This shaft joins a robot's arm to its torso. It turns to swing the arm fore and aft, and its outer end carries the pivot about which the arm lifts sideways. Distances run inward from that pivot. Two bearings of 25 mm bore sit at 68 to 80 and 93 to 105 mm, and the shaft goes in from outside. A worm wheel with a hexagon bore of 21 mm across flats follows at 105 to 133 mm. At the pivot, a 12 mm wide wheel of 26.8 mm radius is locked by a 10 mm pin and a 5 mm pin 12.5 mm inward of it, within a total width of 32 mm. Five motor leads of 3.4 to 3.8 mm must pass from torso to arm. Both axes peak at 36 N m, and the loaded arm weighs 62 N. 120 a year.

Turned C45 steel, in one piece, avoids a joint between fork and shaft.

The inner end has a hexagon 20.97 mm across flats. Its corners measure 24.2 mm, so it slips through the 25 mm bearings and then drives the wheel. Beyond it a 20 mm end has a groove for a circlip. A 30 mm collar at 68 mm stops the shaft against the outer bearing.

A 13 mm bore takes the five leads. Slots 11 mm wide through the fork's cheeks let them out beside the wheel.

The fork is 31.7 mm wide with a 12.2 mm slot, which leaves cheeks 9.75 mm thick. The slot runs 41 mm in, to clear the wheel and leave the leads a way round it.

The neck is 24 mm in diameter. With the arm out sideways at peak torque it bends by 36,000 + 62 x 63 = 39,900 N mm, or 32 MPa.

CAD program (build123d, mm):

```python
"""Shoulder shaft."""

import math
from build123d import *

ARM_X = 263
KNUCKLE = 12  # lift, elbow and tilt pivots lie this far off their limb's middle
BEARINGS = {"7198": (8, 19, 6), "71801": (12, 21, 5), "6203": (17, 40, 12), "6903": (17, 30, 7), "6804": (20, 32, 7), "6004": (20, 42, 12), "6005": (25, 47, 12)}
CIRCLIPS = {17: (16.2, 1, 3.8), 20: (19, 1.2, 4)}  # DIN 471: groove, thickness, lug
PRESS = 0.02
WHEEL_WIDE = 12
BETWEEN = 38
PIVOT_D = 10
LOCK_PIN_D = 5
LOCK_PIN_AT = 12.5
BUSH_FLANGE_T = 3
FORK_WIDE, FORK_R, FORK_SLOT = BETWEEN - 2 * BUSH_FLANGE_T - 0.3, 12, WHEEL_WIDE + 0.2
SHEET_T = 3
FRAME_X = 143
HOUSING_LONG = 40
HOUSING_LIP = 3
HOUSING_X, SWING_WHEEL_X, LIFT_X = FRAME_X + SHEET_T, FRAME_X - BETWEEN / 2, ARM_X - KNUCKLE
SWING_HEX = 21
HEX_PLAY = 0.03
SHAFT_END, SHAFT_BORE, SHAFT_NECK, SHAFT_COLLAR, SHAFT_FORK, SHAFT_SLOT = 20, 13, 24, 30, 48, 41
SHAFT_HEX_Z = (LIFT_X - HOUSING_X - 0.5, LIFT_X - SWING_WHEEL_X + WHEEL_WIDE / 2 + 0.1)
CHEEK_WINDOW = (19, 41, 11)  # the leads' way out of the shoulder's fork: from, to, wide


def tan(degrees):
    return math.tan(math.radians(degrees))


def upright(d, high, at=0, mode=Mode.ADD):
    """A cylinder on the z axis, from at up (or down) by high."""
    with Locations((0, 0, at + high / 2)):
        return Cylinder(d / 2, abs(high), mode=mode)


def drilled(d, deep, at=0):
    """A blind hole down from z = at, ending in the drill's point."""
    tip = d / 2 / tan(59)
    upright(d, -deep, at, Mode.SUBTRACT)
    with Locations((0, 0, at - deep - tip / 2)):
        Cone(0, d / 2, tip, mode=Mode.SUBTRACT)


def holes(d, *spots):
    """Round holes in the sketch."""
    with Locations(*spots):
        Circle(d / 2, mode=Mode.SUBTRACT)


def half_profile(points, broken=(), edge=0.5):
    """A half section (diameter, z) to revolve about z; the corners with these numbers are chamfered."""
    with BuildSketch(Plane.XZ, mode=Mode.PRIVATE) as section:
        Polygon(*[(d / 2, z) for d, z in points], align=None)
        if broken:
            chamfer([section.vertices().sort_by_distance((points[k][0] / 2, points[k][1]))[0] for k in broken], edge)
    return section.sketch


def circlip_groove(shaft, z, way):
    """Corners (diameter, z) of a DIN 471 groove that starts at z."""
    floor, thick, _ = CIRCLIPS[round(shaft)]
    return [(shaft, z), (floor, z), (floor, z + way * (thick + 0.1)), (shaft, z + way * (thick + 0.1))]


def fork(long, slot_long):
    """Two cheeks from z = long down round a pivot along y at the origin, with the wheel's lock pin above it."""
    with BuildPart(mode=Mode.PRIVATE) as cheeks:
        with BuildSketch(Plane.XZ):
            Circle(FORK_R)
            Rectangle(2 * FORK_R, long, align=(Align.CENTER, Align.MIN))
            holes(PIVOT_D - PRESS, (0, 0))
            holes(LOCK_PIN_D - PRESS, (0, LOCK_PIN_AT))
        extrude(amount=FORK_WIDE / 2, both=True)
        with BuildSketch(Plane.YZ):
            SlotOverall(2 * slot_long, FORK_SLOT, rotation=90)
        extrude(amount=FORK_R, both=True, mode=Mode.SUBTRACT)
    return cheeks.part


def shoulder_shaft_blank():
    """The shoulder shaft without its fork; z runs inward from the lift pivot."""
    seat, journal, (step, wheel) = LIFT_X - HOUSING_X - HOUSING_LONG + HOUSING_LIP, BEARINGS["6005"][0], SHAFT_HEX_Z
    with BuildPart() as blank:
        revolve(half_profile([(SHAFT_BORE, SHAFT_FORK), (SHAFT_NECK, SHAFT_FORK), (SHAFT_NECK, seat - 5), (SHAFT_COLLAR, seat - 5), (SHAFT_COLLAR, seat), (journal, seat), (journal, step), (SHAFT_END, step),
                              *circlip_groove(SHAFT_END, wheel, 1), (SHAFT_END, wheel + 4), (SHAFT_BORE + 3, wheel + 4), (SHAFT_BORE, wheel + 1.5)], (6, 12), 0.3), Axis.Z)
        with BuildSketch(Plane.XY.offset(step)):
            RegularPolygon((SWING_HEX - HEX_PLAY) / 2, 6, major_radius=False, rotation=90)
            holes(SHAFT_BORE, (0, 0))
        extrude(amount=wheel - step)
    return blank.part


def cheek_window():
    start, end, wide = CHEEK_WINDOW
    with BuildSketch(Plane.XZ, mode=Mode.PRIVATE) as window, Locations((0, (start + end) / 2)):
        SlotOverall(end - start, wide, rotation=90)
    return window.sketch


with BuildPart() as shaft:
    add(shoulder_shaft_blank())
    add(fork(SHAFT_FORK, SHAFT_SLOT))
    drilled(SHAFT_BORE, SHAFT_FORK - SHAFT_SLOT + FORK_SLOT / 2, SHAFT_FORK)
    extrude(cheek_window(), amount=FORK_WIDE, both=True, mode=Mode.SUBTRACT)

result = shaft.part
```
